One small pin per handle fixes the length of telescopic hedge shears by standing through two steel tubes, with 700 N trying to shear it. Heights are from the tubes' common axis. The inner tube's wall lies from 9 to 10 mm and the outer one's from 11.2 to 12 mm, each with a 6.5 mm hole; a 6.5 mm hole in the housing guides the pin up to 13.7 mm. A 2 mm link pin crosses it at 16.8 mm and hangs it in a rocker whose ceiling is at 19.8 mm. The rocker raises it by about 3 mm, which must bring it clear of the inner tube. On release it rides along the painted tube and has to find the next hole by itself. Rain and grit get in. 200,000 a year.

Shear is easy for a pin this size: 700 N on 30 mm² is 23 MPa. The walls matter more, so the diameter is 6.2 mm, as large as the 6.5 mm holes allow with 0.15 mm of play a side. On the thinner wall that gives 700 / (6.2 x 0.8) = 141 MPa.

The tip reaches down to 8.1 mm. Its 0.4 mm chamfer ends below the inner wall, so the full diameter bears on all of it. Raised 3 mm, the tip is about 1 mm clear of the tube. The chamfer also helps the pin into the next hole.

At 10.8 mm long, the pin ends 0.9 mm under the rocker's ceiling. The cross hole is 2.1 mm, 8.7 mm from the tip, so the pin hangs freely.

C45 is cold headed with both chamfers, cross-drilled, then hardened against wear and zinc plated against rust.

CAD program (FreeCAD, mm):

```python
"""Lock pin. Stands through both tubes, and hangs in the rocker on a plain pin, which the housing's walls keep in.
Drawn with its tip at z = 0, which lies pin_z above the tubes' axis"""

import FreeCAD as App
import Part
from FreeCAD import Vector

snug = 0.1
cross_z = 16.8
link_d = 2
pin_d, pin_l, pin_z, pin_lead = 6.2, 10.8, 8.1, 0.4


def make_pin(d, length, lead=0.3):
    pin = Part.makeCylinder(d / 2, length)
    rims = [e for e in pin.Edges if isinstance(e.Curve, Part.Circle)]
    return pin.makeChamfer(lead, rims)


link_hole = Part.makeCylinder(
    (link_d + snug) / 2, 2 * pin_d, Vector(0, -pin_d, cross_z - pin_z), Vector(0, 1, 0)
)

result = make_pin(pin_d, pin_l, pin_lead).cut(link_hole)
Part.show(result)
```
